The owner takes this cover off the underside of a phone stand to change its cells; the stand also rests on it.

From the desk (z = 0) and the central axis:
- It lies in an 86 mm recess under a floor that runs from z = 2.5 to 5.1.
- The floor has three slots at 0, 120 and 246 degrees, from radius 35.1 to 37.3. After a 10 degree turn they widen to radius 39.3, for 5.6 mm of arc.
- The floor has two dimples 0.7 mm deep at radius 40.5: one at 55 degrees, and one 4.2 mm across at 65 degrees, which takes the nub while the cover goes in, before the twist.
- A 15 mm boss with a tripod thread comes through the middle.
- A rubber ring, 84 mm outside, 73 inside and 1 mm thick, is stuck on below and touches the desk.
- An M2 countersunk screw locks it at radius 34, 108 degrees.
- It carries 0.53 kg, and must go on one way only.

Yearly need: 100,000.

A twist of 10 degrees has to hold it, and ABS moulds the hooks in one piece with the disc.

The disc is 85.4 mm across and 1.8 mm thick. Three hooks, 5 mm wide and 1.5 mm thick, go up through the slots. Their toes reach 2 mm outward and rest 0.25 mm above the floor. Under each toe the disc has a window, through which the mould's steel forms the toe, so no slide is needed. The rubber ring covers the windows. It lies in a recess 0.3 mm deep and stands 0.7 mm proud.

The slots' uneven spacing allows one position only. A nub 0.6 mm high sits between two hooks, where the disc can bend, and clicks into the dimple at 55 degrees. Grooves 0.5 mm deep give thumbs a hold, and a 15.6 mm hole clears the boss.

The part in CadQuery (millimetres):

```python
"""Cell cover."""

from math import cos, radians, sin, tan
import cadquery as cq

DRAFT = 1.0  # degrees on walls
SHELL = 2.6
SHEET_T = 1  # self-adhesive rubber sheet
FLOOR_Z = 2.5
FLOOR_TOP = FLOOR_Z + SHELL
NUT_BOSS_D = 15
LOCK_R = 34
LOCK_ANGLE = 108
COVER_R, COVER_Z, COVER_PLAY, RING_OUT, RING_IN = 42.7, 0.7, 0.3, 42, 36.5
HOOK_R = 35.4
HOOK_T = 1.5
HOOK_W = 5
HOOK_TOE = 2
HOOK_TOP = 6.8
HOOK_ANGLES = (0, 120, 246)  # uneven, so that the cover goes on one way only
HOOK_REST = FLOOR_TOP + 0.25
NUB_R, NUB_ANGLE, NUB_D, NUB_H = 40.5, 55, 2.4, 0.6  # between two hooks, where the cover bends; it clicks into the floor
GRIP_X, GRIP_PITCH, GRIP_L = 24, 3, 14


def lean(height, angle):
    return height * tan(radians(angle))


def polar(r, angle):
    return r * cos(radians(angle)), r * sin(radians(angle))


def peg(d, root, tip, draft, center=(0, 0)):
    """A round boss or cored hole, d across at the height root, that narrows toward tip."""
    height = abs(tip - root)
    direction = cq.Vector(0, 0, 1 if tip > root else -1)
    cone = cq.Solid.makeCone(d / 2, d / 2 - lean(height, draft), height, cq.Vector(*center, root), direction)
    return cq.Workplane(obj=cone)


def cover_hook():
    heel, toe = HOOK_R + HOOK_T, HOOK_R + HOOK_T + HOOK_TOE
    side = [(HOOK_R, FLOOR_Z), (heel, FLOOR_Z), (heel + lean(SHELL, DRAFT), HOOK_REST), (toe, HOOK_REST), (toe - 0.05, HOOK_TOP - 0.4), (toe - 0.4, HOOK_TOP), (HOOK_R + 0.5, HOOK_TOP), (HOOK_R + 0.1, HOOK_TOP - 0.6)]
    root_y = HOOK_W / 2
    tip_y = root_y - lean(HOOK_TOP - FLOOR_Z, DRAFT)
    front = [(-root_y, FLOOR_Z), (root_y, FLOOR_Z), (tip_y, HOOK_TOP), (-tip_y, HOOK_TOP)]
    drafted = cq.Workplane("YZ").polyline(front).close().extrude(toe + 1)
    return cq.Workplane("XZ").polyline(side).close().extrude(HOOK_W, both=True).intersect(drafted)


def hook_window():
    """A window through which the mould forms the toe."""
    length, width = HOOK_TOE + 0.3, HOOK_W + 0.6
    spread = 2 * lean(FLOOR_Z, DRAFT)
    return (
        cq.Workplane("XY", origin=(HOOK_R + HOOK_T + HOOK_TOE / 2 + 0.15, 0, FLOOR_Z))
        .rect(length, width)
        .workplane(offset=-FLOOR_Z)
        .rect(length + spread, width + spread)
        .loft(combine=False)
    )


cover = peg(2 * COVER_R, FLOOR_Z, COVER_Z, DRAFT)
cover = cover.cut(cq.Workplane("XY").circle(RING_OUT + 0.1).circle(RING_IN - 0.1).extrude(SHEET_T))
cover = cover.cut(cq.Workplane("XY").circle(NUT_BOSS_D / 2 + COVER_PLAY).extrude(FLOOR_Z))

for a in HOOK_ANGLES:
    cover = cover.cut(hook_window().rotate((0, 0, 0), (0, 0, 1), a))
for a in HOOK_ANGLES:
    cover = cover.union(cover_hook().rotate((0, 0, 0), (0, 0, 1), a))

cover = cover.union(peg(NUB_D, FLOOR_Z, FLOOR_Z + NUB_H, 45, polar(NUB_R, NUB_ANGLE)))

# thumb grooves
grooves = (
    cq.Workplane("XY", origin=(0, 0, COVER_Z))
    .rarray(GRIP_PITCH, 2 * GRIP_X, 5, 2)
    .slot2D(GRIP_L, 1.5, 90)
    .extrude(0.5)
)
cover = cover.cut(grooves)

lock = polar(LOCK_R, LOCK_ANGLE)
cover = cover.cut(cq.Workplane("XY", origin=(0, 0, COVER_Z)).center(*lock).circle(2.3 / 2).extrude(FLOOR_Z - COVER_Z))
cover = cover.cut(peg(3.8, COVER_Z, COVER_Z + 1, 45, lock))

result = cover
```
